One side of a platform's square rim has a long free run between its corners. People clamp loads to it, so its middle needs support from the frame's core.

From the frame's centre, the core's side has its outer face at 295 mm, and the rim's inner face is at 550 mm. The two faces are parallel, and the support meets both squarely. Core and rim are welded steel tubes, 50 mm high and 25 mm wide, flush on top, and the support must not stand above or below them. Take 500 N, down or up, at the rim. Sixty frames a year, one in each.

The support works as a short beam from the core to the rim. A 255 mm length of 50 x 25 x 2 mm S235 tube fills the gap. Set upright, it is as high as both neighbours, so it can be welded all round and stays flush above and below.

For the worst case I ignore the rim's own stiffness and treat the brace as fixed to the core alone, with the load at the rim's outer edge, 280 mm from the core: 500 x 0.280 = 140 N m. With a section modulus of about 3,480 mm³ that is 40 MPa, far below the 235 MPa yield. A flat bar would also carry it, but the tube resists twisting when a clamp pulls off centre.

Both ends are sawn square, and there are no holes.

The part in build123d (millimetres):

```python
"""Cross brace."""

from math import cos, radians, sin, tan
from build123d import *

COS30 = cos(radians(30))
AXIS_X, AXIS_Z = 357, 147
CRANK_R, PARKED = 205, 35
KNEE_X, KNEE_Z = AXIS_X + CRANK_R * cos(radians(PARKED)), AXIS_Z - CRANK_R * sin(radians(PARKED))
FORK_TOP, SHIM_T, JAM_NUT_T, ROD_END_H = 172, 3, 8, 64
LINK = FORK_TOP + SHIM_T + JAM_NUT_T + ROD_END_H
BALL_Z = KNEE_Z + LINK
TUBE_W, TUBE_H, TUBE_WALL, TUBE_R = 25, 50, 2, 2.5
BALL_DROP = 36
FRAME_TOP = BALL_Z + BALL_DROP
TUBE_Z = FRAME_TOP - TUBE_H / 2
RIM_IN = 550
TRIANGLE_IN, BOX_IN, BOX_HALF = 270, 400, 95
BOX_START = BOX_IN + TUBE_W
BOX_SIDE_Y = BOX_HALF - TUBE_W / 2
ACCESS_D = 20


def half_side(own, other):
    """Half the length of a side of a cut triangle, from its own and its neighbours' distance to the middle."""
    return (other - own / 2) / COS30


def tube_section(plane):
    with BuildSketch(plane) as tube:
        RectangleRounded(TUBE_W, TUBE_H, TUBE_R)
        RectangleRounded(TUBE_W - 2 * TUBE_WALL, TUBE_H - 2 * TUBE_WALL, TUBE_R - TUBE_WALL, mode=Mode.SUBTRACT)
    return tube.sketch


def frame_tube(start, end, start_mitre=0, end_mitre=0, access=False):
    """A sawn tube along x; access: adds a round hole through both sides, which this brace doesn't have."""
    a, b = TUBE_W * tan(radians(start_mitre)), TUBE_W * tan(radians(end_mitre))
    with BuildPart() as tube:
        extrude(tube_section(Plane.YZ.offset(start - TUBE_W)), end - start + 2 * TUBE_W)
        with BuildSketch():
            Polygon((start - a, -TUBE_W), (end - b, -TUBE_W), (end + b, TUBE_W), (start + a, TUBE_W), align=None)
        extrude(amount=TUBE_H, both=True, mode=Mode.INTERSECT)
        if access:
            with Locations((KNEE_X, 0, BALL_Z - TUBE_Z)):
                Cylinder(ACCESS_D / 2, 2 * TUBE_W, rotation=(90, 0, 0), mode=Mode.SUBTRACT)
    return tube.part


TRIANGLE_MID, BOX_MID = TRIANGLE_IN + TUBE_W / 2, BOX_IN + TUBE_W / 2
TRIANGLE_HALF, BOX_END_HALF = half_side(TRIANGLE_MID, BOX_MID), half_side(BOX_MID, TRIANGLE_MID)
LONG_BOX_END, SHORT_BOX_END = (RIM_IN + BOX_SIDE_Y / 2) / COS30, (RIM_IN - BOX_SIDE_Y / 2) / COS30
TUBES = {  # start, end, mitre at the start, mitre at the end, access hole
    "triangle_side": (-TRIANGLE_HALF, TRIANGLE_HALF, 30, -30, False),
    "box_end": (-BOX_END_HALF, BOX_END_HALF, 30, -30, False),
    "middle_box_side": (BOX_START, RIM_IN, 0, 0, True),
    "rear_long_box_side": (BOX_START, LONG_BOX_END, 0, 30, True),
    "rear_short_box_side": (BOX_START, SHORT_BOX_END, 0, 30, True),
    "front_long_box_side": (BOX_START, LONG_BOX_END, 0, -30, True),
    "front_short_box_side": (BOX_START, SHORT_BOX_END, 0, -30, True),
    "diagonal_brace": (TRIANGLE_IN + TUBE_W, RIM_IN / COS30, 0, -30, False),
    "cross_brace": (TRIANGLE_IN + TUBE_W, RIM_IN, 0, 0, False),
}

result = frame_tube(*TUBES['cross_brace'])
```
